This piece hangs a parcel robot's wheel from its steering disc. Heights are from the ground, other distances from the upright steering axis, which passes through the tyre's middle.

- Disc: underside at 281. Four M6 screws come down through it, 81 inboard, at ±7 and ±21 along the wheel.
- Two guide blocks, 88 wide and 14 high, centred at heights 55 and 195. Their backs lie 80 inboard, each with M6 threads at ±17.
- The axle ends 75 inboard at height 135, and moves 30 down and 10 up. A 7 mm cable leaves it inboard.
- A spray shield lies from 76 to 78 inboard, with M4 screws at heights 75 and 222. Cable clips need M4 at ±27, height 230.
- Near the disc, stay within radius 104.
- The tyre is 270 across and 144 wide, and moves with the axle. With the axle fully up, its shoulder reaches height 270 at 66 inboard.

The tyre carries 461 N, with 369 N sideways at the ground. Spray and salt reach everything. Make 400 a year.

The side force decides this part, because it acts at the ground. At the upper block it gives 369 N x 195 mm, and the wheel load adds 461 N x 85 mm: 111 N m together. I mill a plate 88 x 12 mm from 6061-T6 bar and anodise it.

Each block sits in a groove 2 mm deep, so the groove carries the upright load and not the screws. There 10 mm of thickness and, beside the countersinks, 61 mm of width remain, which gives 109 MPa against a yield of about 240.

At the top the plate is 2 mm thicker, since the M6 threads would otherwise break its face. A toe reaches out to 66 mm from the axis and gives the screws a 15 mm lever: 134 N m then pulls each with 2.2 kN. The toe is only 6 mm high, so that it clears the tyre's raised shoulder by nearly 4 mm.

A window 28 mm wide, from height 88 to 172, lets the cable move with the axle. The corners reach radius 100.

The part in build123d (millimetres):

```python
"""Leg."""

import math
from functools import cache
from build123d import *

ROD_BLOCK_T, ROD_BLOCK_W, LOWER_BLOCK, UPPER_BLOCK, ROD_BLOCK_SCREW = 14, (-80, -40), 62, 188, 17
LEG_HALF, LEG_W, LEG_Z, LEG_TOE, LEG_TOE_H = 44, (-90, -78), (44, 281), -66, 6
LEG_WINDOW, LEG_SCREWS, LEG_SCREW_W, LEG_HEAD, LEG_HEAD_H = (14, 88, 172), (-21, -7, 7, 21), -81, -76, 22
CLIP_AT = (27, 230)
SHIELD_SCREWS = [(0, 75), (0, 222)]


def sin(degrees):
    return math.sin(math.radians(degrees))


def tan(degrees):
    return math.tan(math.radians(degrees))


def oblong(x0, x1, y0, y1, radius=0):
    return [(x0, y0, radius), (x1, y0, radius), (x1, y1, radius), (x0, y1, radius)]


def mirrored(half):
    """Corners on the +x side, from the bottom up, and their images on the -x side."""
    return [*half, *[(-c[0], *c[1:]) for c in reversed(half)]]


def outline(corners, plane=Plane.XY):
    """A face through corners (x, y) or (x, y, fillet radius)."""
    points, ends = [Vector(c[0], c[1]) for c in corners], []
    for k, (point, corner) in enumerate(zip(points, corners)):
        radius = corner[2] if len(corner) > 2 else 0
        back, on = (points[k - 1] - point).normalized(), (points[(k + 1) % len(points)] - point).normalized()
        half = back.get_angle(on) / 2
        middle = point + (back + on).normalized() * (radius / sin(half) - radius) if radius else None
        ends.append((point + back * (radius / tan(half)), middle, point + on * (radius / tan(half))))
    edges = []
    for (start, middle, end), (following, _, _) in zip(ends, ends[1:] + ends[:1]):
        if middle is not None:
            edges.append(Edge.make_three_point_arc(start, middle, end))
        if (following - end).length > 1e-4:
            edges.append(Edge.make_line(end, following))
    face = Face(Wire(edges))
    return plane * (face if face.normal_at().Z > 0 else -face)


def disc(diameter, at=(0, 0), plane=Plane.XY):
    return plane * Pos(*at) * Face(Wire.make_circle(diameter / 2))


def level(z):
    return Plane.XY.offset(z)


def side(y):
    """The x-z plane at y; it looks toward -y."""
    return Plane.XZ.offset(-y)


def holes(plane, points, diameter, depth):
    """Flat-ended holes into the part, from a plane that looks out of it."""
    extrude([disc(diameter, p, plane) for p in points], amount=depth, dir=-plane.z_dir, mode=Mode.SUBTRACT)


def tapped(plane, points, size, depth, pitch=None):
    """Blind tapped holes: the thread at its major diameter, and the tap drill's run-on."""
    pitch = pitch or PITCH[size]
    holes(plane, points, size, depth)
    holes(plane, points, size - pitch, depth + 2 * pitch)


def countersunk(plane, points, size, depth):
    """Clearance holes for ISO 10642 screws."""
    holes(plane, points, CLEARANCE[size], depth)
    for p in points:
        loft([disc(2.24 * size, p, plane), disc(size, p, plane.offset(-0.62 * size))], mode=Mode.SUBTRACT)


PITCH = {3: 0.5, 4: 0.7, 5: 0.8, 6: 1, 8: 1.25}
CLEARANCE = {3: 3.4, 4: 4.5, 5: 5.5, 6: 6.6, 8: 9}
BLOCK_LEVELS = (LOWER_BLOCK - ROD_BLOCK_T / 2, UPPER_BLOCK + ROD_BLOCK_T / 2)
LEG_HOLES = [(a, z) for z in BLOCK_LEVELS for a in (-ROD_BLOCK_SCREW, ROD_BLOCK_SCREW)]
LEG_FACE = [(-LEG_HALF, LEG_Z[0], 5), (LEG_HALF, LEG_Z[0], 5), (LEG_HALF, LEG_Z[1]), (-LEG_HALF, LEG_Z[1])]
LEG_SLOT = oblong(-LEG_WINDOW[0], LEG_WINDOW[0], *LEG_WINDOW[1:], 12)
LEG_GROOVES = [oblong(-LEG_HALF - 6, LEG_HALF + 6, z - ROD_BLOCK_T / 2 - 0.03, z + ROD_BLOCK_T / 2 + 0.03) for z in BLOCK_LEVELS]
LEG_TOPS = [(a, LEG_SCREW_W) for a in LEG_SCREWS]
LEG_TAPS = [*SHIELD_SCREWS, *mirrored([CLIP_AT])]


@cache
def make_leg():
    with BuildPart() as leg:
        extrude(outline(LEG_FACE, side(LEG_W[1])), amount=LEG_W[1] - LEG_W[0])
        for w, height in ((LEG_HEAD, LEG_HEAD_H), (LEG_TOE, LEG_TOE_H)):
            extrude(outline(oblong(-LEG_HALF, LEG_HALF, LEG_Z[1] - height, LEG_Z[1]), side(w)), amount=w - LEG_W[1])
        extrude([outline(groove, side(LEG_W[1])) for groove in LEG_GROOVES], amount=LEG_W[1] - ROD_BLOCK_W[0], mode=Mode.SUBTRACT)
        extrude(outline(LEG_SLOT, side(LEG_W[1])), amount=20, mode=Mode.SUBTRACT)
        countersunk(side(LEG_W[0]), LEG_HOLES, 6, 12)
        holes(side(LEG_W[0]), LEG_TAPS, 4, 12)
        tapped(level(LEG_Z[1]), LEG_TOPS, 6, 13)
    return leg.part


result = make_leg()
```
